Please design the upstream half of a throw-away turbine air filter, 20,000 a year. It retains a springy pad and closes over a rear tray. Datum: centre of the upstream face, x across, y up, z downstream.

- Outside: 592 mm square. Clips press on the outer 20 mm; rails touch top and bottom. A gasket at z = 25 must not touch this part.
- Rear tray: walls 588.4 mm square, straight from z = 3 to 22, glued with a 0.1–0.5 mm film. Bottom drains: 6 mm, at x = ±80 and ±240, z = 9.
- Its four corner barbs reach x = ±295.3 at |y| = 292.7–294.2. Their catch faces look downstream at z = 14.
- Its bars: 16 mm wide, at 45°, between diamonds at 160 mm pitch, one centred. Align with them.
- Pad: front at z = 0.5 when free; squeeze it about 1 mm.
- Load: 44 N downstream through the bonded pad, wet, up to 70 °C.
- Show airflow and top.

One sheet can give the face, the walls and the catches, so this is a die-cut blank of 1.5 mm PP, folded hot. That thickness fills the space outside the rear tray and leaves 0.3 mm for glue. It also puts the inner face at z = 1.5, which squeezes the pad by 1 mm.

The 25 mm border gives the clips a flat seat. The diamonds follow the rear bars, with R8 corners that a steel rule can follow. Thin bars bow and carry the 44 N mainly in tension.

The walls stop at z = 24, clear of the gasket. Over their last 10 mm the side walls extend to y = ±295.5, forming lips that hook behind the barbs at z = 14 with 0.8 mm of overlap. Ahead of that they end at ±292 and clear the barbs. The corners are left unjoined so that the walls can spring open.

Four 6 mm drains match the rear tray's. An arrow cut in the top wall marks both top and airflow.

The part in build123d (millimetres):

```python
"""Outer tray. The upstream half. Its walls are free at the corners: they spring open over the hot melt and are pressed home."""

from math import sqrt
from build123d import *

FACE = 592  # fits the 610 x 610 holding frame of EN 15805
DEPTH = 25
SHEET = 1.5  # polypropylene; the rim bears the inward pull of the loaded bars
FOLD_R = SHEET  # inside radius; the creases are folded hot over a form
FOLD_OUT = FOLD_R + SHEET
BORDER = 25
PITCH = 160  # of the diamonds, across and down
COLUMNS = 4
BAR = 16
WINDOW_R = 8
DIAMOND = PITCH / sqrt(2) - BAR
DRAIN_D = 6  # coalesced water leaves through both bottom walls
DRAIN_BACK = 9  # behind the front face, ahead of the hot melt that seals the lap
ARROW_LENGTH, ARROW_HEAD, ARROW_SHAFT = 14, 14, 4
ARROW_BACK = 6  # of its tail, behind the front face
SETBACK = 1  # of the outer walls' edge, so that only the rear border meets the holding frame's gasket
OUTER_RELIEF = 4
OUTER = dict(size=FACE, depth=DEPTH - SETBACK, border=BORDER, relief=OUTER_RELIEF, drain=DRAIN_BACK)
LIP_WIDTH, LIP_R = 10, 1  # at the rear corners of the outer side walls
OVER_LIPS = FACE - 1  # they stay inside the top and bottom faces, which slide in rails


def windows(border):
    """Two staggered grids of diamonds, clipped by the border: 25 openings."""
    with BuildSketch() as lattice:
        for count in (COLUMNS, COLUMNS - 1):
            with GridLocations(PITCH, PITCH, count, count):
                Rectangle(DIAMOND, DIAMOND, rotation=45)
        Rectangle(FACE - 2 * border, FACE - 2 * border, mode=Mode.INTERSECT)
        fillet(lattice.vertices(), WINDOW_R)
    return lattice.sketch


def channel(span, legs):
    """Section of the sheet folded to a U, with its back on the x axis."""
    with BuildSketch() as section:
        RectangleRounded(span, 2 * legs, FOLD_OUT)
        offset(amount=-SHEET, mode=Mode.SUBTRACT)
        Rectangle(span, legs, align=(Align.CENTER, Align.MIN), mode=Mode.SUBTRACT)
    return Pos(0, legs) * section.sketch


def arrow():
    """Corners of the airflow arrow: across the top wall, and behind the front face."""
    neck = ARROW_BACK + ARROW_LENGTH / 2
    half = [(ARROW_SHAFT / 2, ARROW_BACK), (ARROW_SHAFT / 2, neck), (ARROW_HEAD / 2, neck)]
    return [*half, (0, ARROW_BACK + ARROW_LENGTH), *[(-x, back) for x, back in reversed(half)]]


def tray(size, depth, border, relief, drain):
    """One folded blank: the lattice on z = 0, and four walls toward +z."""
    with BuildPart() as folded:
        with BuildSketch(Plane.XZ):  # face and side walls
            add(channel(size, depth))
        extrude(amount=size / 2 - relief, both=True)
        with BuildSketch(Plane.YZ):  # top and bottom walls
            add(channel(size, depth))
        extrude(amount=size / 2 - FOLD_OUT, both=True)
        extrude(windows(border), SHEET, mode=Mode.SUBTRACT)
        with BuildSketch(Plane.XZ.offset(size / 2)):  # a drain under each column of windows
            with Locations((0, drain)), GridLocations(PITCH, 0, COLUMNS, 1):
                Circle(DRAIN_D / 2)
        extrude(amount=-SHEET, mode=Mode.SUBTRACT)
    return folded.part


with BuildPart() as outer:
    add(tray(**OUTER))
    with BuildSketch(Plane.YZ.offset(FACE / 2), Plane.YZ.offset(SHEET - FACE / 2)):  # lips
        with Locations((0, OUTER["depth"] - LIP_WIDTH / 2)):
            RectangleRounded(OVER_LIPS, LIP_WIDTH, LIP_R)
    extrude(amount=-SHEET)
    with BuildSketch(Plane.XZ.offset(-FACE / 2)):  # marks the top and points downstream; the inner wall closes it
        Polygon(*arrow(), align=None)
    extrude(amount=SHEET, mode=Mode.SUBTRACT)

result = outer.part
```
